Vibration must not unscrew the collar that locks a spray drone's arm, so two of these catches on each arm click into a ratchet in the collar's nose and are pinched by finger and thumb to release it. Along the arm from the frame, the collar ends at 64 mm, with tooth gaps 2 mm deep, 2.6 mm wide at the root, where the corners are rounded to 1 mm, and reaching a radius of 23.5 mm; the catch lies in a slot in the arm, 7.2 mm wide, with its floor at radius 21.1 mm from 60 to 139 mm, and a 3.2 mm blind rivet holds it at 131.2 mm. When pinched, it must let the collar's 22.3 mm inner radius slide over it as far as the rivet's head; 16,000 a year are needed, for outdoor use in crop chemicals.

Pressed flat, the catch must stay under a radius of 22.3 mm above a floor at 21.1 mm. Strip of 0.8 mm reaches 21.9 mm in the middle and 22.2 mm at its edges, so the collar just passes.

From a bend at 124 mm the leaf rises 1.8 degrees, which lifts its tip 1.9 mm over a length of 62 mm, enough to press it against a rounded corner at the root of the ratchet. Pressing the tip down to the floor takes about 1.4 N and stresses the leaf to about 120 MPa. The collar bends it more sharply as it slides on: about 8 mm from the bend it holds the leaf 0.12 mm lower than it would stand, which stresses it to about 460 MPa. That is still less than half the yield strength of spring-hard 301, so it will not tire from daily use.

The leaf is 7 mm wide to be guided by the slot, and narrows to 2.4 mm at the tip to enter a tooth gap. The tip reaches 1.7 mm into the 2 mm teeth. At this volume it is pierced, blanked and bent from strip, then tumbled and blackened. The rivet hole is 3.3 mm.

The part in build123d (millimetres):

```python
"""Collar catch.

The origin lies on the slot's floor at the bend, 124 mm from the frame; x points
along the arm away from the frame, and z out from the arm's axis.
"""

import math
from build123d import *

def tan(degrees):
    return math.tan(math.radians(degrees))


SOCKET_END = 139
RIVET_AT = 131.2
RIVET_HOLE = 3.3
COLLAR_END = 64
TOOTH_L = 2
CATCH_T = 0.8
CATCH_W = 7
CATCH_TIP, CATCH_TIP_W, CATCH_TAPER, CATCH_END = COLLAR_END - TOOTH_L + 0.3, 2.4, (3, 10), SOCKET_END - 1
CATCH_ROOT = 124
CATCH_ANGLE = 1.8
CATCH_R = 10


def both_sides(half):
    """A whole outline from its half at positive y, which runs from the riveted end to the tip."""
    return half + [(x, -y) for x, y in reversed(half)]


def catch_outline():
    """Along the arm from the catch's bend."""
    tip = CATCH_TIP - CATCH_ROOT
    with BuildSketch() as outline:
        Polygon(*both_sides([(CATCH_END - CATCH_ROOT, CATCH_W / 2), (tip + CATCH_TAPER[1], CATCH_W / 2), (tip + CATCH_TAPER[0], CATCH_TIP_W / 2), (tip, CATCH_TIP_W / 2)]), align=None)
        fillet(outline.vertices(), CATCH_T / 2)
        with Locations((RIVET_AT - CATCH_ROOT, 0)):
            Circle(RIVET_HOLE / 2, mode=Mode.SUBTRACT)
    return outline.sketch


reach = CATCH_END - CATCH_TIP
with BuildPart() as part:
    with BuildSketch(Plane.XZ):
        with BuildLine():
            FilletPolyline((reach, CATCH_T / 2), (0, CATCH_T / 2), (-reach, CATCH_T / 2 + reach * tan(CATCH_ANGLE)), radius=CATCH_R + CATCH_T / 2)
        trace(line_width=CATCH_T)
    extrude(amount=CATCH_W, both=True)
    extrude(catch_outline(), amount=CATCH_W, both=True, mode=Mode.INTERSECT)

result = part.part
```
